- Trim cap for the underside of a car sun visor's roof bracket. It carries none of the visor's load.
- Datum: swing axis at x = y = 0; z = 0 is the lower face of the bracket's plate, and the cap hangs below it.
- Plate, 2.5 mm thick, symmetric about x = 0. Corners of the right half (x, y, radius): (20.3, −32, 9), (20.3, −3, 30), (8.5, 18, 9).
- Under the plate, a closed belly reaches 3.5 mm down and stays 1.7 mm inside the outline. The round hub foot, 22 mm across, reaches 6.5 mm down.
- Three notches in the plate's rim, 7 mm wide and 1.05 mm deep, at (±20.3, −11) and (0, −32). From 0.9 mm above z = 0 they deepen to 2.1 mm, which leaves a ledge.
- Two ST4.2 screws at (±12.2, −22), heads 8 mm across, are driven with the cap already on and must clamp the bracket only.
- It must come off again with a small blade.
- −30 to +80 °C; 100,000 a year.

The cap only has to hide the bracket and stay on, so a flexible, tough plastic suits it: polypropylene, injection moulded. It is a 1.5 mm shell that follows the plate's outline. It is 6.5 mm deep, level with the hub foot, with a 3.5 mm radius round its lower edge.

A 22.6 mm hole leaves 0.3 mm round the hub foot. Two 8.8 mm holes let the screw heads pass, so the screws can't squeeze the cap.

Three hooks, 6.4 mm wide, rise into the rim's notches. Slits 4.5 mm deep on both sides of each hook let it bend over about 5.7 mm. Each barb laps the ledge by 0.45 mm, so snapping in strains the root by about 1.5 × 1.5 × 0.45 / 5.7² = 3 %, which polypropylene bears. The barbs' catching faces slope, so the cap can be pried off. A notch 6 mm wide and 1.2 mm deep at the narrow end takes the blade.

The part in FreeCAD (millimetres):

```python
"""Bracket cap. Trims the bracket and stays on it: the roof screws go in through it. Three hooks snap into the bracket's rim. Its underside is
at z = 18 here, and the lower face of the bracket's plate, the brief's z = 0, at z = 24.5."""

import math

import FreeCAD as App
import Part
from FreeCAD import Vector

DRAFT = 1
FLANGE_D = 22
BRACKET = [(20.3, -32, 9), (20.3, -3, 30), (8.5, 18, 9)]  # corners (x, y, radius)
SCREW_X = 12.2
SCREW_Y = -22
HUB_Z = (18, 33)
PLATE_Z = (24.5, 27)
CAP_WALL, CAP_R, CAP_HOLE = 1.5, 3.5, 8.8  # CAP_HOLE lets a screw's head through
HOOKS = [(BRACKET[0][0], -11, 0), (-BRACKET[0][0], -11, 180), (0, BRACKET[0][1], -90)]  # x, y, angle
HOOK_W, HOOK_T, LEDGE_Z, SLIT_Z = 6.4, 0.9, 25.4, 20  # heights

corners = BRACKET + [(-x, y, r) for x, y, r in reversed(BRACKET)]


def outline(inset, z):
    arcs = []
    for i, (x, y, r) in enumerate(corners):
        corner = Vector(x, y, z)
        before = corners[i - 1]
        after = corners[(i + 1) % len(corners)]
        u = (Vector(before[0], before[1], z) - corner).normalize()
        v = (Vector(after[0], after[1], z) - corner).normalize()
        angle = u.getAngle(v) / 2
        inward = (u + v).normalize()
        centre = corner + inward * (r / math.sin(angle))
        tangent = r / math.tan(angle)
        start = (corner + u * tangent - centre) * ((r - inset) / r)
        end = (corner + v * tangent - centre) * ((r - inset) / r)
        arcs.append((centre + start, centre - inward * (r - inset), centre + end))
    edges = []
    for i, (start, middle, end) in enumerate(arcs):
        edges.append(Part.Arc(start, middle, end).toShape())
        edges.append(Part.LineSegment(end, arcs[(i + 1) % len(arcs)][0]).toShape())
    return Part.Wire(edges)


def cap_form(depth):
    bottom = HUB_Z[0] + depth
    inset = depth + (PLATE_Z[0] - bottom) * math.tan(math.radians(DRAFT))
    form = Part.makeLoft([outline(inset, bottom), outline(depth, PLATE_Z[0])], True, True)
    edges = [e for e in form.Edges if e.BoundBox.ZMax < bottom + 0.1]
    return form.makeFillet(CAP_R - depth, edges)


holes = [
    Part.makeCylinder(d / 2, PLATE_Z[0] - HUB_Z[0], Vector(x, y, HUB_Z[0]))
    for x, y, d in [(0, 0, FLANGE_D + 0.6), (SCREW_X, SCREW_Y, CAP_HOLE), (-SCREW_X, SCREW_Y, CAP_HOLE)]
]
notch = Part.makeBox(6, 4, 1.2, Vector(-3, BRACKET[2][1] - 3, PLATE_Z[0] - 1.2))  # pry notch
cap = cap_form(0).cut(cap_form(CAP_WALL))
for tool in holes + [notch]:
    cap = cap.cut(tool)

slit_x, slit_y = (1 - CAP_R) / 2, HOOK_W / 2 + 0.6


def slit_section(y, inset, z):
    dx, dy = (CAP_R + 1) / 2 - inset, 1.2 / 2 - inset
    return Part.makePolygon([
        Vector(slit_x + sx * dx, y + sy * dy, z)
        for sx, sy in [(-1, -1), (1, -1), (1, 1), (-1, 1), (-1, -1)]
    ])


slit_inset = (PLATE_Z[0] - SLIT_Z) * math.tan(math.radians(DRAFT))
slits = [
    Part.makeLoft([slit_section(y, slit_inset, SLIT_Z), slit_section(y, 0, PLATE_Z[0])], True, True)
    for y in (slit_y, -slit_y)
]  # slits that let the hook spring
profile = [
    (0, PLATE_Z[0]), (0, PLATE_Z[1]), (-HOOK_T, PLATE_Z[1]), (-CAP_WALL, LEDGE_Z + 0.5), (-CAP_WALL, LEDGE_Z + 0.3),
    (-HOOK_T, LEDGE_Z - 0.1), (-HOOK_T, PLATE_Z[0]),
]
hook = Part.Face(
    Part.makePolygon([Vector(x, -HOOK_W / 2, z) for x, z in profile + profile[:1]])
).extrude(Vector(0, HOOK_W, 0))
for x, y, angle in HOOKS:
    for slit in slits:
        cap = cap.cut(slit.rotated(Vector(0, 0, 0), Vector(0, 0, 1), angle).translated(Vector(x, y, 0)))
    cap = cap.fuse(hook.rotated(Vector(0, 0, 0), Vector(0, 0, 1), angle).translated(Vector(x, y, 0)))

result = cap.removeSplitter()
Part.show(result)
```
